The deck of a battery pack's plastic nose carries a legend for the technician who swaps it.

- Free flat area on the deck: 17.5 x 32.5 mm, between the cover's front edge and a finger dish.
- The deck will be sunk to the label's outline, 0.2 mm larger all round and as deep as the label is thick, so that fingers sliding into the dish don't lift an edge.
- The deck's wall is 1.6 mm, so the recess must stay shallow.
- It is put on by hand and must not go on the wrong way round.
- Air up to 45 C, wiped now and then.
- 20,000 a year.

I use adhesive polycarbonate film, 0.2 mm thick. It stands wiping and warmth, and its recess takes only an eighth of the deck's wall.

The label is 14.8 x 30.8 mm, which leaves a border of deck on every side. One corner is cut off by 2 mm. Since the recess has the same outline, the label drops in only one way round. The other corners are rounded to 0.5 mm, because sharp ones lift first.

A steel-rule die cuts this outline from sheet in one stroke, and its tooling is cheap enough for 20,000 a year.

CAD program (CadQuery, mm):

```python
"""Label."""

import cadquery as cq

LABEL_L = 14.8
LABEL_W = 30.8
LABEL_CUT = 2
FILM = 0.2

result = (
    cq.Workplane("XY")
    .box(LABEL_L, LABEL_W, FILM, centered=(True, True, False))
    .edges("|Z and >X and >Y")
    .chamfer(LABEL_CUT)
    .edges("|Z")
    .fillet(0.5)
)
```
